We need a cover over the encoder at the rear of a servo motor, and it also carries the encoder's receptacle. Measure z from the rear bracket's face and y from the motor's axis.

The bracket offers a 77.96 mm spigot, 7 mm high, with an O-ring in a groove from z 2 to 4.5, a 74 mm nose that goes on from there to z 12, and four M4 threads on a 107 mm circle, on the diagonals. Inside are a round board of 67 mm and wiring up to z 37.5. Keep the whole under z 50.

The receptacle points along y with its axis at z 23. Its flange is 38.1 mm square with M3 screws on a 29.4 mm square. Its 27 mm rear shell and solder cups reach 12 mm below the flange, and seven wires must turn from there to the board. Keep its seat within 75 mm of the axis.

Coolant splashes the outside; the joint must meet IP67. 6,000 a year.

A thin-walled shell with a square tower suits pressure die casting in A380 at 6,000 a year. The main pull is along the axis, and one side core opens the tower.

The mouth is bored to 78 mm for the spigot, with a 1.5 mm long lead-in so that the O-ring isn't cut. Walls are about 5 mm and the roof 3.5 mm, which leaves 2 mm over the wiring at an overall height of 43 mm.

The tower's face is 65.2 mm from the axis. That puts the solder cups some 20 mm outside the board's rim, room enough for the wires to turn. Its opening is a cross, 32.8 mm long and 22.4 mm wide in each arm: the shell passes through the middle, and the corners stay solid for M3 threads 8 mm deep.

Four lugs take the M4 screws, with counterbored seats 18 mm above the joint. Thirty low fins run round the outside. Mouth and tower face are cast with stock for machining.

The part in CadQuery (millimetres):

```python
"""Encoder cover. Here z counts from the motor's mounting face, so that the rear bracket's face lies at z = 195."""

import math
import cadquery as cq

STOCK = 0.5  # on die-cast faces that are machined
COVER_Z = 195
COVER_SPIGOT_END = 202
COVER_R = 43.5
COVER_BORE = 78
COVER_END = 238
COVER_WALL = 3.5
COVER_FIN_R = 46.5
COVER_FIN_END = 234.5
COVER_FINS = range(35, 326, 10)  # degrees from the top
LUG_PCD = 107
LUG_R = 6
LUG_END = 220
LUG_SEAT = 213
TOWER_HALF = 20
TOWER_TOP = 65.2
TOWER_ROOM = (32.8, 22.4)  # a cross: the screws' bosses stand in its corners
SIGNAL_SHELL = (38.1, 29.4, 31.75, 27, 3.2)  # MS3102E20-29P, 1 1/4-18 UNEF
SIGNAL_Z = 218


def quarters(x, y):
    return [(x, y), (-y, x), (-x, -y), (y, -x)]


def slope(length, degrees):
    return length * math.tan(math.radians(degrees))


def turned(points):
    """A section in x and z, revolved about the z axis."""
    return cq.Workplane("XZ").polyline(points).close().revolve(360, (0, 0, 0), (0, 1, 0))


def blind_hole(d, depth, pitch):
    """A drilled hole, with its point, down from z = 0. It is tapped to that depth and drilled 3 pitches deeper."""
    core, floor = (d - pitch) / 2, depth + 3 * pitch
    return turned([(0, -floor - slope(core, 31)), (core, -floor), (core, -depth), (d / 2, -depth), (d / 2, 0), (0, 0)])


COVER_MOUTH = [(70, COVER_Z), (COVER_BORE / 2 + 0.6, COVER_Z), (COVER_BORE / 2, COVER_Z + 1.5), (COVER_BORE / 2, COVER_SPIGOT_END + 1),
               (37.5, COVER_SPIGOT_END + 3)]
TOWER_THREAD = 8


def tower_cross(beyond):
    """The side core's section at a distance beyond the tower's top; its draft is 2 degrees."""
    long, wide = [size + 2 * slope(beyond, 2) for size in TOWER_ROOM]
    quarter = [(long / 2, wide / 2), (wide / 2, wide / 2), (wide / 2, long / 2)]
    cross = [quarters(x, y)[k] for k in range(4) for x, y in quarter]
    return (
        cq.Sketch()
        .polygon([*cross, cross[0]])
        .vertices("not (>X or <X or >Y or <Y)")
        .fillet(3 - slope(beyond, 2))
        .reset()
        .vertices(">X or <X or >Y or <Y")
        .fillet(1.5 + slope(beyond, 2))
        .reset()
    )


def tower_core(beyond=2):
    """What the side core leaves free under the encoder's receptacle."""
    depth = TOWER_TOP + beyond - 33
    return (
        cq.Workplane("XZ", origin=(0, TOWER_TOP + beyond, SIGNAL_Z))
        .placeSketch(tower_cross(beyond), tower_cross(beyond - depth).moved(cq.Location(cq.Vector(0, 0, depth))))
        .loft(ruled=True)
    )


face = COVER_Z - STOCK
base = cq.Workplane("XY", origin=(0, 0, face))

shell = turned([(0, face), (COVER_R, face), (COVER_R - 1.2, COVER_END), (0, COVER_END)]).faces(">Z").edges().fillet(4)
room = (
    turned([(0, face), (38.5, face), (37.3, COVER_END - COVER_WALL), (0, COVER_END - COVER_WALL)])
    .faces(">Z").edges().fillet(2)
)

# lugs
lugs = base.polarArray(LUG_PCD / 2, 45, 360, 4).circle(LUG_R + 0.5).extrude(LUG_END - face, taper=1.2)
# and their necks
necks = base.polarArray(COVER_R + 2, 45, 360, 4).rect(12, 7).extrude(LUG_END - face, taper=1.2)

tower_outline = (
    cq.Sketch()
    .polygon([(-TOWER_HALF, 30), (TOWER_HALF, 30), (TOWER_HALF, TOWER_TOP + 1.2), (-TOWER_HALF, TOWER_TOP + 1.2), (-TOWER_HALF, 30)])
    .vertices(">Y")
    .fillet(1)
    .reset()
)
tower = base.placeSketch(tower_outline).extrude(COVER_END - face, taper=1)

# keeps the tower's front wall thin
half, top = TOWER_HALF - 3, TOWER_TOP - 3
recess_outline = (
    cq.Sketch()
    .polygon([(-half, top - 30), (half, top - 30), (half, top), (-half, top), (-half, top - 30)])
    .circle(COVER_R - 0.5, mode="s")
    .vertices()
    .fillet(1.5)
    .reset()
)
recess = base.placeSketch(recess_outline).extrude(4.5, taper=5)

# fins
fin_outline = cq.Sketch().rect(7, 3.8).vertices().fillet(1.5).reset()
fin = cq.Workplane("XY").placeSketch(fin_outline).extrude(COVER_FIN_END - face, taper=1).val()
fins = (
    base.polarArray(COVER_FIN_R - 3.5, 90 + COVER_FINS[0], COVER_FINS.step, len(COVER_FINS), fill=False)
    .eachpoint(lambda loc: fin.moved(loc), True)
)

casting = shell.union(lugs).union(necks).union(tower).cut(room).cut(tower_core()).cut(recess).union(fins)

# the connector side: its x is the motor's, its y points to the shaft
on_top = cq.Workplane(cq.Plane(origin=(0, TOWER_TOP, SIGNAL_Z), xDir=(1, 0, 0), normal=(0, 1, 0)))
signal_screw = blind_hole(3, TOWER_THREAD, 0.5).val()

cover = (
    casting.cut(turned([*COVER_MOUTH, (37.5, 190), (70, 190)]))
    .copyWorkplane(cq.Workplane("XY", origin=(0, 0, LUG_END)))
    .polarArray(LUG_PCD / 2, 45, 360, 4)
    .cboreHole(4.5, 8, LUG_END - LUG_SEAT, 30)
    .cut(on_top.rect(2 * TOWER_HALF + 2, 52).extrude(3))
    .cut(on_top.rarray(SIGNAL_SHELL[1], SIGNAL_SHELL[1], 2, 2).eachpoint(lambda loc: signal_screw.moved(loc), True))
)

result = cover
```
